- Front half of a dispenser's housing; it carries the spout arm.
- Datum: bottle rim and pump axis.
- Rear half: meets it at the axis. Shared form 53 mm round at the foot, 51 mm at the top, from 5.5 to 50 mm high, hollowed at both sides for fingers. Its four snap fingers have 0.6 mm barbs 7 mm past the seam: at the floor 20 mm to each side, under the ceiling 15.3 mm. On each side, two tongues, 0.9 mm thick in the inner half of the wall, reach 1.4 mm past the seam, from 10.5 to 25.4 mm and from 29.4 to 44.2 mm high.
- Valve block: 34 mm round at the floor, with a 2 mm plate, 31.2 mm wide, 8.6 mm forward. Nut at the top: 27 mm.
- Through the front: a 12 mm valve at 34 mm height, a 7.2 mm pipe at 22.5 mm.
- Arm: 25.2 mm wide, 12.5 to 48.3 mm high, from 26.7 mm out. Its 1.8 mm back lip hangs at 43.3 mm; its foot has an 18.2 mm slot. It lifts 3.5 mm to come off. Its bend, 119.5 mm out, takes 10 N down.
- Steam at 121 °C.
- 20,000 a year.

The spout decides this half. A boss with the arm's own outline brings a flat face out to 26.5 mm, and the arm hangs there in a hook.

At the bend, 10 N makes 10 × 91 = 910 N mm. The arm's foot presses on the face and its top pulls on the hook, 31 mm higher, with 29 N. The hook is 1.8 mm thick and about 15 mm wide at its root: 29 × 2.25 / 8.1 gives about 8 MPa of bending, which PP bears.

The hook rises 2.7 mm above its seat, so a 3.5 mm lift frees the arm. Below, a T-shaped lug, 18 mm wide at its neck, holds the arm's foot in the slot.

The floor's opening has corners that fit round the block's plate, so turning the spout turns the block with it. Windows in the floor and pockets in the ceiling take the rear half's barbs.

It is moulded in PP with 2 mm walls; slides form the hook, the lug and the floor's windows, and lifters form the ceiling's pockets.

The part in CadQuery (millimetres):

```python
"""Housing front. The arm hangs in a hook at the top of the mount, and a T-shaped lug holds its foot."""

from math import radians, tan
import cadquery as cq

WALL, SEAM, LIP, DRAFT = 2, 0.2, 1.4, 1
PLAY = 0.2
DECK = 5.5
VALVE_THREAD = 12
OUTLET_H = 34
RETURN_H = 22.5
RETURN_NOSE_D = 6.5
KEYWAY = (33.6, 19.4)
HOUSING_D, HOUSING_TOP_D, HOUSING_TOP, NECK_D, FLOOR_HOLE = 53, 51, 50, 27.1, 34
CEILING = HOUSING_TOP - WALL - 0.8
HOLLOW_H, HOLLOW_AT, HOLLOW_R = 28.5, 23.5, 23
MOUNT, ARM_LOW, ARM_TOP, ARM_HALF = 26.5, 12.5, 48.3, 12.6
HOOK_BACK = MOUNT + 2
HOOK_T = 1.8
HOOK_SEAT = 43.3
LUG_X = 9
LUG_LOW = 13.5
LUG_TOP = 15.7
HOUSING_HOOK = 20
CEILING_HOOK = 15.3
HOOK_REACH = 7
BARB = 0.6
ARM_LEAN = 0.6
SIDE = cq.Plane((0, 0, 0), (0, -1, 0), (-1, 0, 0))  # sketches in (reach, height)


def upright(reach=0, height=0):
    """Workplane (x, height) that faces along the spout."""
    return cq.Workplane("XZ", origin=(0, -reach, height))


def spin(plane, corners, rounded, radius):
    """Revolves a half section that has one rounded corner."""
    section = (
        cq.Sketch()
        .polygon(corners + corners[:1])
        .vertices(cq.NearestToPointSelector((*rounded, 0)))
        .fillet(radius)
    )
    return cq.Workplane(plane).placeSketch(section).revolve(360, (0, 0, 0), (0, 1, 0))


def drafted(low, top):
    """The room between a floor and a ceiling that close in away from the seam."""
    rise = 30 * tan(radians(0.7))
    return (
        cq.Workplane(SIDE)
        .polyline([(-30, low + rise), (0, low), (30, low + rise), (30, top - rise), (0, top), (-30, top - rise)])
        .close()
        .extrude(30, both=True)
    )


def shell(body, low, top, tongues):
    """The front half of a hollow body; between two heights it has rebates for the tongues of the rear half, the last of which rests on its tongue."""
    pitch = (top - low) / tongues
    middles = [low + (k + 0.5) * pitch for k in range(tongues)]
    middles[-1] -= PLAY / 2
    band = upright().pushPoints([(0, h) for h in middles]).rect(60, pitch - 4 + PLAY).extrude(5, both=True)
    inner = body(WALL / 2).cut(body(WALL + 0.4))
    rim = inner.val().intersect(cq.Face.makePlane(80, 80, (0, 0, 30), (0, -1, 0)))

    half = body(0).intersect(upright(SEAM).rect(80, 200).extrude(40)).cut(body(WALL))
    for face in rim.Faces():
        rebate = cq.Solid.extrudeLinear(face, cq.Vector(0, -(LIP + PLAY), 0))
        half = half.cut(band.intersect(cq.Workplane(obj=rebate)))
    return half


def catches(x, low, top):
    """The windows or pockets of a front shell that take the fingers."""
    return (
        cq.Workplane("XY")
        .pushPoints([(side * x, -HOOK_REACH - 1.3, (low + top) / 2) for side in (-1, 1)])
        .box(2.4, 2.7, top - low)
    )


def arch(plane, half, top, low, lean=0):
    """A section with a round top and straight sides that lean out by an angle."""
    foot = half + (top - half - low) * tan(radians(lean))
    return (
        plane.moveTo(half, top - half)
        .threePointArc((0, top), (-half, top - half))
        .lineTo(-foot, low)
        .lineTo(foot, low)
        .close()
    )


def housing_body(inset):
    """The housing's outer form, or the room at an inset from it."""
    top, hollow = HOUSING_TOP - inset, HOLLOW_R + inset
    waist = (hollow - 0.1, 0)
    finger = spin(
        "XY", [(0, -18), (hollow + 0.5, -18), waist, (hollow + 0.5, 18), (0, 18)], waist, 200
    ).translate((HOLLOW_AT + HOLLOW_R, 0, HOLLOW_H))
    shoulder = (HOUSING_TOP_D / 2 - inset, top - 0.7)
    body = (
        spin("YZ", [(0, DECK), (HOUSING_D / 2 - inset, DECK), shoulder, (0, top + 0.7)], shoulder, 2.8 - inset)
        .cut(finger)
        .cut(finger.rotate((0, 0, 0), (0, 0, 1), 180))
    )
    body = body.edges().filter(lambda e: e.geomType() == "BSPLINE").fillet(6)
    if inset:
        body = body.intersect(drafted(DECK + inset, CEILING + WALL - inset))
    return body


def mount_body(inset):
    """The boss of the front shell that takes the spout."""
    half, top, low = ARM_HALF - inset, ARM_TOP - inset, ARM_LOW + inset
    grow = 10 * tan(radians(DRAFT))
    face = arch(upright(MOUNT - inset), half, top, low, ARM_LEAN)
    root = arch(upright(MOUNT - inset - 10), half + grow, top + grow, low - grow, ARM_LEAN)
    return cq.Workplane(obj=cq.Solid.makeLoft([face.val(), root.val()], True))


def housing_shell():
    """Its neck closes on the cylinder nut, and its floor is keyed to the block."""
    floor = cq.Workplane("XY", origin=(0, 0, DECK))
    return (
        shell(housing_body, DECK + 3, CEILING - 1, 2)
        .cut(cq.Workplane("XY", origin=(0, 0, HOUSING_TOP - 4)).circle(NECK_D / 2).extrude(5))
        .cut(floor.circle(FLOOR_HOLE / 2).extrude(WALL + 1, both=True))
        .cut(floor.box(*KEYWAY, 2 * (WALL + 1)))
    )


front = HOOK_BACK + HOOK_T
hook = (
    cq.Workplane(SIDE)
    .polyline([
        (MOUNT - 1, HOOK_SEAT - HOOK_T - 0.1), (front, HOOK_SEAT - HOOK_T), (front, ARM_TOP),
        (HOOK_BACK + 1.1, ARM_TOP), (HOOK_BACK, HOOK_SEAT + 1.9), (HOOK_BACK, HOOK_SEAT), (MOUNT - 1, HOOK_SEAT),
    ])
    .close()
    .extrude(ARM_HALF, both=True)
    .intersect(arch(upright(front), ARM_HALF - WALL - 0.3, ARM_TOP - WALL - 0.3, 0).extrude(-5))
)

side = [(LUG_X, 1 - MOUNT), (LUG_X, -HOOK_BACK), (LUG_X + 1.3, -HOOK_BACK), (LUG_X + 1.3, -front)]
lug = (
    cq.Workplane("XY", origin=(0, 0, LUG_LOW))
    .polyline(side + [(-x, y) for x, y in side[::-1]])
    .close()
    .extrude(WALL + 1)
    .intersect(
        cq.Workplane("XY", origin=(0, -MOUNT, LUG_TOP))
        .transformed(rotate=(DRAFT, 0, 0))
        .rect(60, 60)
        .extrude(-10)
    )
)

result = (
    housing_shell()
    .union(mount_body(0).cut(housing_body(WALL / 2)))
    .union(hook)
    .union(lug)
    .cut(mount_body(WALL))
    .cut(upright(MOUNT - 3, OUTLET_H).circle(VALVE_THREAD / 2 + PLAY).extrude(3))
    .cut(upright(MOUNT - 3, RETURN_H).circle((RETURN_NOSE_D + 1.3) / 2).extrude(3))
    .cut(catches(HOUSING_HOOK, DECK - 1, DECK + WALL + 0.3))
    .cut(catches(CEILING_HOOK, CEILING - 0.3, CEILING + BARB + PLAY))
)
```
